Two swimming snake robots a year need a watertight nose that slides over finished electronics and keeps out 0.5 bar. It meets a 70 mm square back plate with 4 mm corners; ahead of that face, a 61.7 mm round spigot reaches 7 mm, with a 58 × 2 O-ring on a 58.8 mm root, 3.6 mm ahead, and four 2.2 mm screws come through on a 58 mm square. A camera's lens ends 86.5 mm ahead on the axis, behind a pane 19 mm across; two lamps, 77 mm ahead and 18.5 mm above and below the axis, shine forward through 10 mm panes, two more shine sideways from 36 mm ahead, and all panes are 2 mm thick. Two lead bars, 48 × 22 × 5 mm, have to lie low inside.

For two pieces a year with curved walls and inside pads, I sinter the shell in PA12. The mouth is then bored to 62 mm, because a sintered bore would not seal; this squeezes the O-ring by 20 per cent. A cone leads it in, and black paint seals the pores.

The shell is 90 mm long. Four arched sides, 3.2 mm thick, run from the 70 mm square to a 30 mm nose, and the arch is stiffer against water than a flat wall. The nose is too small for lamps 18.5 mm off the axis, so two 18 mm bosses are blended in above and below the camera.

The side lamps show through large rounded triangles. All panes sit in pockets from outside, so that water presses them onto their ledges. Behind the cheek panes 1.2 mm of wall remains as a ledge. Two raised pads on the floor give the lead bars flat seats in the curved shell.

The part in CadQuery (millimetres):

```python
"""Head shell. Two lamp bosses are blended into the body, above and below the camera.
X runs toward the nose and Z up. X = 0 is the back of the 6 mm back plate, so the face that the shell meets lies at X = 6."""

import math
import cadquery as cq

SIDE = 70
CORNER = 4
HALF = SIDE / 2
PLAY = 0.3  # round each pane in its pocket
PILOT_S = 1.7
WEIGHT = (5, 22, 48)
BORE = 62
LEAD_IN, LEAD_ANGLE = 1.8, 20  # machined cone ahead of an O-ring's bore; its mouth is 0.5 wider than the fitted ring
FLANGE_T, HEAD_L, HEAD_WALL = 6, 96, 3.2
HEAD_PLAN = [(FLANGE_T, HALF), (50, 32.5), (HEAD_L, 15)]
HEAD_PROFILE = [(FLANGE_T, HALF), (50, 35.5), (HEAD_L, 15)]
LAMP_Z, LAMP_BOSS, LAMP_PANE, CAMERA_PANE, PANE_T = 18.5, 18, 10, 19, 2
LAMP_SUNK, LAMP_BLEND, NOSE_R = 0.5, 2.5, 2
EYE = [(38, 10, 8.5), (38, -10, 8.5), (77, 0, 4.5)]  # corners of the side window: x, z, radius
NECK_NOSE = 13
FLANGE_SCREWS = 58
CHIN_ANGLES = (-1, 12)
CHIN_PAD = 1.2


def barrel(d, x0, x1, z=0):
    """A cylinder along X."""
    return cq.Workplane("YZ", origin=(x0, 0, z)).circle(d / 2).extrude(x1 - x0)


def ring_bore(depth):
    """The bore for an O-ring 58 x 2 with its lead-in, from the mouth down."""
    r = BORE / 2
    mouth = r + LEAD_IN * math.tan(math.radians(LEAD_ANGLE))
    return (
        cq.Workplane("XZ", origin=(FLANGE_T, 0, 0))
        .polyline([(0, 0), (0, mouth), (LEAD_IN, r), (depth, r), (depth, 0)])
        .close()
        .revolve(360, (0, 0), (1, 0))
    )


def flank(rows):
    """Centre (x, across) and radius of the arc through three rows."""
    arc = cq.Edge.makeThreePointArc(*[cq.Vector(*row) for row in rows])
    center = arc.arcCenter()
    return center.x, center.y, arc.radius()


def arched(plane, rows, inset):
    """A prism between two opposite arched faces."""
    x, across, radius = flank(rows)
    back, middle, nose = [
        (at, across + math.sqrt((radius - inset) ** 2 - (at - x) ** 2))
        for at in (FLANGE_T, rows[1][0], HEAD_L - inset)
    ]
    return (
        cq.Workplane(plane)
        .workplane(offset=-SIDE)
        .moveTo(*back)
        .threePointArc(middle, nose)
        .lineTo(nose[0], -nose[1])
        .threePointArc((middle[0], -middle[1]), (back[0], -back[1]))
        .close()
        .extrude(2 * SIDE)
    )


def head_body(inset=0.0):
    """Four arched faces that run from the square base to the flat nose."""
    return (
        arched("XY", HEAD_PLAN, inset)
        .intersect(arched("XZ", HEAD_PROFILE, inset))
        .edges()
        .filter(lambda e: e.BoundingBox().xlen > HALF)
        .fillet(CORNER)
    )


def eye_outline(workplane, grow=0.0):
    """The rounded triangle of a side window, in (x, z)."""
    tangents = []
    for (x0, z0, r0), (x1, z1, r1) in zip(EYE, EYE[1:] + EYE[:1]):
        turn = math.atan2(z1 - z0, x1 - x0) - math.acos((r0 - r1) / math.hypot(x1 - x0, z1 - z0))
        dx, dz = math.cos(turn), math.sin(turn)
        tangents.append(
            ((x0 + dx * (r0 + grow), z0 + dz * (r0 + grow)), (x1 + dx * (r1 + grow), z1 + dz * (r1 + grow)))
        )
    eye = workplane.moveTo(*tangents[0][0])
    for (_, b), (c, _) in zip(tangents, tangents[1:] + tangents[:1]):
        eye = eye.lineTo(*b).tangentArcPoint(c, relative=False)
    return eye.close()


def eye_plane():
    """Tangent to the left cheek at the middle of its window; Z points into the head."""
    x, y, radius = flank(HEAD_PLAN)
    middle = (EYE[0][0] + EYE[2][0]) / 2
    lean = math.asin((middle - x) / radius)
    out = cq.Vector(math.sin(lean), math.cos(lean), 0)
    along = cq.Vector(math.cos(lean), -math.sin(lean), 0)
    return cq.Plane(cq.Vector(x, y, 0) + out * radius - along * middle, along, out * -1)


def eye_layer(depth, grow):
    """The left cheek within the window's outline, down to that depth."""
    x, y, radius = flank(HEAD_PLAN)
    core = cq.Workplane("XY", origin=(x, y, -HALF)).circle(radius - depth).extrude(SIDE)
    return eye_outline(cq.Workplane(eye_plane()).workplane(offset=-1), grow).extrude(12).cut(core)


def chin_pad(angle):
    """A seat for a weight that lies across the shell's arched floor."""
    x, z, radius = flank(HEAD_PROFILE)
    return (
        cq.Workplane("XY")
        .box(2 * CHIN_PAD, WEIGHT[2], WEIGHT[1], centered=(False, True, True))
        .translate((radius - HEAD_WALL - CHIN_PAD, 0, 0))
        .rotate((0, 0, 0), (0, 1, 0), 90 - angle)
        .translate((x, 0, -z))
    )


r, length = LAMP_BOSS / 2, 40
boss = (
    cq.Workplane("XZ", origin=(HEAD_L - length, 0, LAMP_Z))
    .polyline([(0, 0), (0, -r - 3), (length, -r), (length, 0)])
    .close()
    .revolve(360, (0, 0), (1, 0))
)

shell = head_body().union(boss).union(boss.rotate((0, 0, 0), (1, 0, 0), 180))
shell = shell.faces("%CONE").edges().filter(lambda e: e.BoundingBox().xlen > 1).fillet(LAMP_BLEND)
shell = shell.faces(">X").edges().fillet(NOSE_R)

front = (
    cq.Workplane("YZ", origin=(NECK_NOSE + 2, 0, 0))
    .rect(2 * SIDE, 2 * SIDE)
    .extrude(HEAD_L - NECK_NOSE - 2)
)
shell = shell.cut(head_body(HEAD_WALL).intersect(front))
for angle in CHIN_ANGLES:
    shell = shell.union(chin_pad(angle))
shell = shell.cut(ring_bore(10))

pilots = (
    cq.Workplane("YZ", origin=(FLANGE_T, 0, 0))
    .rarray(FLANGE_SCREWS, FLANGE_SCREWS, 2, 2)
    .circle(PILOT_S / 2)
    .extrude(7)
)
shell = shell.cut(pilots)

for z, pane in ((0, CAMERA_PANE), (LAMP_Z, LAMP_PANE), (-LAMP_Z, LAMP_PANE)):
    shell = shell.cut(barrel(pane + 2 * PLAY, HEAD_L - PANE_T - LAMP_SUNK * bool(z), HEAD_L, z))
    shell = shell.cut(barrel(pane - 3, 60, HEAD_L, z))
for z in (LAMP_Z, -LAMP_Z):
    shell = shell.cut(barrel(11, 60, HEAD_L - 6, z))

for turn in (0, 180):
    shell = shell.cut(eye_layer(PANE_T, PLAY).rotate((0, 0, 0), (1, 0, 0), turn))
    shell = shell.cut(eye_layer(HEAD_WALL + 1, -2).rotate((0, 0, 0), (1, 0, 0), turn))

result = shell
```
